Carries one folding arm of a drone. Datum: middle of the fold axis; x along it, y outward, z up.
- Frame plates lie at z = -6 and 15.5. Their screws at y = -18 are M3 at x = ±17 and M2.5 at x = ±28.6, in both plates. The plates are 2 mm thick and end at y = -15; the upper one has a notch for the latch, 23 mm wide and back to y = -22.5.
- The arm's cheeks have inner faces at x = ±21.8. Each turns on a 5 mm stub that must bottom 3 mm deep and be held by an M3 thread beyond. On one side that thread takes a screw that ends 10.75 mm from the middle.
- Spread, the arm's root rests from z = 7.5 upward. Its back leans 1°: it is at y = -7.57 there and at -7.43 at z = 15.5. Folded 90° down, its heels come to y = -5 at z = -8.4 to -11, from x = ±11 outward, and need a stop there. The hull's wall stands behind that stop, out to y = -8.95.
- A latch hook, 19.2 wide, drops behind y = -16 at z = 16 to 18.
- Eleven leads cross the axis; their grommet fits a 20 × 10 hole at z = 1.5.
- Thrust moment 4.5 N m; latch load 42 N.
- Outdoors, -20 to +50 °C. 1,000 a year.

A stop close to the axis turns 4.5 N m into a large force: 390 N at z = 11.5. Each stub then presses with about 195 N on 5 × 3 mm, or 13 MPa on average and more at the edge of the seat. That calls for metal, here 6061-T6.

Stop face, latch lip, knuckle and folding toe all share one side profile. It is extruded, sawn to 63.6 mm, and milled where the width changes.

Two knuckles of 6 mm radius run from x = ±12 to ±21.6, 0.2 mm inside the cheeks. Of the 24 mm between them, more than 22 mm stays open for the leads, which pass the 20 × 10 window behind. The stop faces stand above the knuckles, and the toes below them catch the folded arm.

The body fills the full 21.5 mm between the plates and takes four screws from each side, so the moment leaves as a pair of 210 N forces in the plates. A lip 2.2 mm high holds the hook.

The model, in build123d:

```python
"""Hinge bracket."""

import math
from build123d import *

HINGE_Y = 68
SIDES = (1, -1)
DRAFT = 1
BRACKET_Y, BRACKET_M3, BRACKET_M25 = 50, 17, 28.6
EYE_R = 7.7
ARM_RIM = -5
PIN_D, PIN_SEAT, KNUCKLE_X, KNUCKLE_R = 5, 3, (12, 21.6), 6
STOP_Z, LIP_Y, LIP_Z = 15.5, (-15.6, -12.5), 17.7
TOE_Y = (-8.5, ARM_RIM)
TOE_Z = -11.4
LATCH_HALF = 9.6


def tan(degrees):
    return math.tan(math.radians(degrees))


def rounded(points, z=0):
    """A closed wire through corners (x, y, radius) at height z."""
    spots, arcs, ends = [Vector(x, y, z) for x, y, _ in points], [], []
    for k, (here, (_, _, r)) in enumerate(zip(spots, points)):
        back, on = (spots[k - 1] - here).normalized(), (spots[(k + 1) % len(spots)] - here).normalized()
        half = math.acos(back.dot(on)) / 2
        a, b = here + back * (r / math.tan(half)), here + on * (r / math.tan(half))
        ends.append((a, b))
        arcs.append([Edge.make_three_point_arc(a, here + (back + on).normalized() * (r / math.sin(half) - r), b)] if r else [])
    return Wire([e for k, arc in enumerate(arcs) for e in (*arc, Edge.make_line(ends[k][1], ends[(k + 1) % len(ends)][0]))])


def whole(half):
    """Half an outline and its mirror image across x, anticlockwise."""
    return [(x, -y, r) for x, y, r in half] + [c for c in half[::-1] if c[1]]


def plan(half, z, inset=0):
    """The outline at height z, with every edge moved in by inset."""
    corners, moved = whole(half), []
    spots = [Vector(x, y) for x, y, _ in corners]
    for k, here in enumerate(spots):
        a, b = (here - spots[k - 1]).normalized(), (spots[(k + 1) % len(spots)] - here).normalized()
        spot, r = here + Vector(-a.Y - b.Y, a.X + b.X) * (inset / (1 + a.dot(b))), corners[k][2]
        moved.append((spot.X, spot.Y, r and max(r - math.copysign(1, a.cross(b).Z) * inset, 0.4)))
    return rounded(moved, z)


def walls(half, z0, z1, inset=0, draft=0):
    """A prism on an outline; it narrows from z0 toward z1."""
    return Solid.make_loft([plan(half, z0, inset), plan(half, z1, inset + abs(z1 - z0) * tan(draft))], True)


def slab(xs, ys, zs, r=0, draft=0):
    """A block with upright corners rounded; it narrows from the first z toward the second."""
    (x0, x1), (y0, y1) = sorted(xs), sorted(ys)
    return walls(((x0, (y1 - y0) / 2, r), (x1, (y1 - y0) / 2, r)), *zs, draft=draft).translate((0, (y0 + y1) / 2, 0))


def rod(d, zs, at=(0, 0), draft=0):
    """A round boss or hole; it narrows from the first z toward the second."""
    height, base = abs(zs[1] - zs[0]), Plane((*at, zs[0]), (1, 0, 0), (0, 0, zs[1] - zs[0]))
    return Solid.make_cone(d / 2, d / 2 - height * tan(draft), height, base) if draft else Solid.make_cylinder(d / 2, height, base)


def bar(d, start, end):
    way = Vector(end) - Vector(start)
    return Solid.make_cylinder(d / 2, way.length, Plane(start, z_dir=way))


def across(profile, xs):
    """A prism along x on corners (y, z) or (y, z, radius)."""
    face = Face(rounded([(*c, 0)[:3] for c in profile]))
    return Solid.extrude(Plane.YZ.offset(xs[0]) * face, (xs[1] - xs[0], 0, 0))


def along(profile, ys):
    """A prism along y on corners (x, z) or (x, z, radius)."""
    face = Face(rounded([(*c, 0)[:3] for c in profile]))
    return Solid.extrude(Plane.XZ.offset(-ys[0]) * face, (0, ys[1] - ys[0], 0))


def oblong(size, z, r, grown=0):
    """The corners (x, z, radius) of a rounded rectangle about the height z."""
    return [(a * (size[0] / 2 + grown), z + b * (size[1] / 2 + grown), r + grown) for a, b in ((-1, -1), (1, -1), (1, 1), (-1, 1))]


def both(shapes, plane=Plane.XZ):
    return [*shapes, *(s.mirror(plane) for s in shapes)]


def cut(shapes):
    add(shapes, mode=Mode.SUBTRACT)


LEAN = tan(DRAFT)
BRACKET_BACK, EAR_HALF, EAR_Y = -23, 31.8, -15
BRACKET = ((BRACKET_BACK, -KNUCKLE_R), (TOE_Y[0], -KNUCKLE_R), (TOE_Y[0], TOE_Z, 0.5), (TOE_Y[1], TOE_Z, 0.3), (TOE_Y[1], -KNUCKLE_R, 0.5),
           (KNUCKLE_R, -KNUCKLE_R, KNUCKLE_R - 0.01), (KNUCKLE_R, KNUCKLE_R, KNUCKLE_R - 0.01), (-EYE_R + KNUCKLE_R * LEAN, KNUCKLE_R, 0.8),
           (-EYE_R + STOP_Z * LEAN, STOP_Z, 0.5), (LIP_Y[1], STOP_Z), (LIP_Y[1] - 1.8, LIP_Z, 0.5), (LIP_Y[0], LIP_Z), (LIP_Y[0] - 0.1, STOP_Z), (BRACKET_BACK, STOP_Z))
BRACKET_WINDOW, HARNESS_Z, BRACKET_WINDOW_R, BRACKET_THREAD = (20, 10), 1.5, 3.5, 8.2  # the leads' plugs pass this window
BRACKET_HOLES = [((s * x, BRACKET_Y - HINGE_Y), d) for x, d in ((BRACKET_M3, 3), (BRACKET_M25, 2.5)) for s in SIDES]
BRACKET_FACE = -8.6

inner, outer = KNUCKLE_X
with BuildPart() as bracket:
    add(across(BRACKET, (-EAR_HALF, EAR_HALF)))
    cut(both([slab((outer, 40), (EAR_Y, 10), (-15, 25)), slab((LATCH_HALF, 40), (LIP_Y[0] - 1, 10), (STOP_Z, 25))], Plane.YZ))
    cut(slab((-inner, inner), (BRACKET_FACE, 10), (-15, 25)))
    cut(along(oblong(BRACKET_WINDOW, HARNESS_Z, BRACKET_WINDOW_R), (BRACKET_BACK, 0)))
    cut([bar(d, (s * outer, 0, 0), (s * x, 0, 0)) for s in SIDES for d, x in ((PIN_D, outer - PIN_SEAT), (3, inner))])
    cut([rod(d, zs, at) for at, d in BRACKET_HOLES for zs in ((-KNUCKLE_R, BRACKET_THREAD - KNUCKLE_R), (STOP_Z, STOP_Z - BRACKET_THREAD))])

result = bracket.part
```
